Requirements for the catch that keeps a hooked-on server rail from being lifted off its rack post. Lengths run back from the flange's post side, in mm.

- It slides through a 9 square hole in a 1.5 flange and enters a 9.5 square hole in the post, sheet up to 2.5.
- Pressed by a finger from the front and then by the rail's lift of 1.9, it must end flush with the flange. It must not fall out forwards.
- Behind the flange it has a housing 13 wide, with a roof 6.5 above the axis, a floor 8 below it and a back wall at 13.5. A collar 6.5 across stands 1.3 forward from that wall.
- Spring: outside 7.8, fitted length 11.1, ending on the back wall.
- An M5 screw passes along the axis.
- Lifting force: 47 N.
- It runs dry against zinc-plated steel; 200,000 are needed a year.

The load is small: the nose has about 50 mm² of section, so 47 N shears it at about 1 MPa. What matters is sliding dry on steel, so it is injection-moulded acetal.

The nose is 8.7 mm square at the flange, tapering slightly for draft, and stands out 7 mm. A bevel of 1.3 mm at its tip lets the post's edge press it home: the finger pushes it in as far as the bevel, and lifting the rail does the rest. A rim 12 mm square and 1.5 mm thick cannot pass the 9 mm hole.

A round tail of 10.6 mm ends 4.8 mm behind the rim's face, which leaves 7.2 mm of travel to the back wall. The tip then lies 0.2 mm inside the flange's face.

The spring sits in a pocket of 8.1 mm, which also swallows the collar. The bore is 5.6 mm at the pocket and narrows to 5.4, clear of the M5 screw. Bore and pocket both widen towards the tail, with 0.6° of draft, so that one core draws out of them.

The model, in CadQuery:

```python
"""Plunger. Along z from the face of its rim, which bears on the flange. Once a finger has pressed it to its bevel, lifting the rail does the rest."""

from math import radians, tan
import cadquery as cq

BRACKET_T = 1.5
CORNER_R = 1.5
PLUNGER_W = 8.7
PLUNGER_R = 0.6
PLUNGER_OUT = 7
PLUNGER_BORE = 5.6
TIP_W = 6.5
TIP_L = 1.3
PLUNGER_TRAVEL, RIM_W, RIM_T, TAIL_D, POCKET_D, SEAT_Y, DRAFT = 7.2, 12, 1.5, 10.6, 8.1, 2.4, 0.6
BACK_Y = 13.5
SPRING_L = BACK_Y - SEAT_Y

seat, tip = SEAT_Y - BRACKET_T, -PLUNGER_OUT - BRACKET_T

sections = [
    cq.Sketch().rect(w, w).vertices().fillet(PLUNGER_R).moved(cq.Location((0, 0, z)))
    for z, w in (
        (0, PLUNGER_W),
        (tip + TIP_L, PLUNGER_W + 2 * (tip + TIP_L) * tan(radians(DRAFT))),
        (tip, TIP_W),
    )
]
rim = (
    cq.Workplane("XY")
    .box(RIM_W, RIM_W, RIM_T, centered=(True, True, False))
    .edges("|Z")
    .fillet(CORNER_R)
)
tail = (
    cq.Workplane("XY")
    .circle(TAIL_D / 2)
    .extrude(BACK_Y - BRACKET_T - PLUNGER_TRAVEL, taper=DRAFT)
)
pocket = (
    cq.Workplane("XY", origin=(0, 0, seat))
    .circle(POCKET_D / 2)
    .extrude(SPRING_L, taper=-DRAFT)
)
bore = (
    cq.Workplane("YX", origin=(0, 0, seat))
    .circle(PLUNGER_BORE / 2)
    .extrude(SPRING_L, taper=DRAFT)
)

plunger = (
    cq.Workplane("XY")
    .placeSketch(*sections)
    .loft(ruled=True)
    .union(rim)
    .union(tail)
    # the foot of the tail, on the rim
    .edges(
        cq.selectors.BoxSelector(
            (-TAIL_D / 2 - 0.1, -TAIL_D / 2 - 0.1, RIM_T - 0.1),
            (TAIL_D / 2 + 0.1, TAIL_D / 2 + 0.1, RIM_T + 0.1),
            boundingbox=True,
        )
    )
    .fillet(PLUNGER_R)
    .cut(pocket)
    .cut(bore)
)

result = plunger
```
